- The only push button on the back of a waterproof prosthetic hand. It works a small switch on a circuit board, and lamps beside the switch must show through it.
- Datum: the flat seat in the shell, heights measured outward.
- Opening above the seat: 13.4 mm diameter, with its rim 2.8 mm up. At the seat it widens to a groove 14.2 mm across and 1.3 mm high.
- Below the seat an 8 mm hole leads to the board, whose face is at −6 mm. Keep the first 2.8 mm above the board free for the switch.
- Must keep out water at 1 m depth, rain and sweat, from −5 to 45 °C.
- Pressed by a prosthetic fingertip that gives only about 8 N, and found by feel.
- 500 a year.

Seal, spring and lamp window can all be one piece, compression-moulded in translucent silicone.

The foot is a bead 14.9 mm across in the 14.2 mm groove, so it's squeezed all round and caught under the narrower opening. The 13.6 mm body also fills the 13.4 mm opening. No separate seal or retaining ring is needed.

The underside is hollowed to leave a skin 1.2 to 1.3 mm thick, which bends under a weak fingertip. From its middle a stem, 3.4 mm tapering to 3 mm, reaches 3.1 mm below the seat. It stops 2.9 mm above the board, clear of the resting switch. In the 8 mm hole it leaves more than 2 mm all round for the lamps' light.

The crown stands 3.3 mm above the seat, 0.5 mm proud of the rim, so it can be felt. The taper of the stem and the rounded inside corners help it out of the mould.

The part in FreeCAD (millimetres):

```python
"""Button."""

import math
import FreeCAD as App
import Part
from FreeCAD import Vector

BUTTON_D = 13.6
BUTTON_H = 3
BUTTON_BEAD = 14.9  # its foot is squeezed into a groove of the shell


def outline(*corners):
    """A polygon in the XZ plane; a third number rounds that corner with an arc."""
    ends = []
    for before, here, after in zip(corners[-1:] + corners[:-1], corners, corners[1:] + corners[:1]):
        at, radius = Vector(here[0], 0, here[1]), here[2] if len(here) > 2 else 0
        if not radius:
            ends.append((at,))
            continue
        back = (Vector(before[0], 0, before[1]) - at).normalize()
        on = (Vector(after[0], 0, after[1]) - at).normalize()
        half = back.getAngle(on) / 2
        reach = radius / math.tan(half)
        middle = at + (back + on).normalize() * (radius * (1 / math.sin(half) - 1))
        ends.append((at + back * reach, middle, at + on * reach))
    edges = []
    for here, after in zip(ends, ends[1:] + ends[:1]):
        if len(here) == 3:
            edges.append(Part.Arc(*here).toShape())
        edges.append(Part.LineSegment(here[-1], after[0]).toShape())
    return Part.Face(Part.Wire(edges))


def turned(profile):
    """Revolves a profile of (diameter, z) about z."""
    face = outline(*((d / 2, *rest) for d, *rest in profile))
    return face.revolve(Vector(0, 0, 0), Vector(0, 0, 1), 360)


button = turned([(0, BUTTON_H + 0.3), (BUTTON_D - 5, BUTTON_H + 0.3, 12), (BUTTON_D, BUTTON_H, 0.5), (BUTTON_D, 1.2),
                 (BUTTON_BEAD, 1, 0.4), (BUTTON_BEAD, 0), (BUTTON_D - 2.8, 0), (BUTTON_D - 3, BUTTON_H - 1, 0.5),
                 (3.4, BUTTON_H - 1, 0.5), (3, -3.1), (0, -3.1)])

result = button
Part.show(result)
```
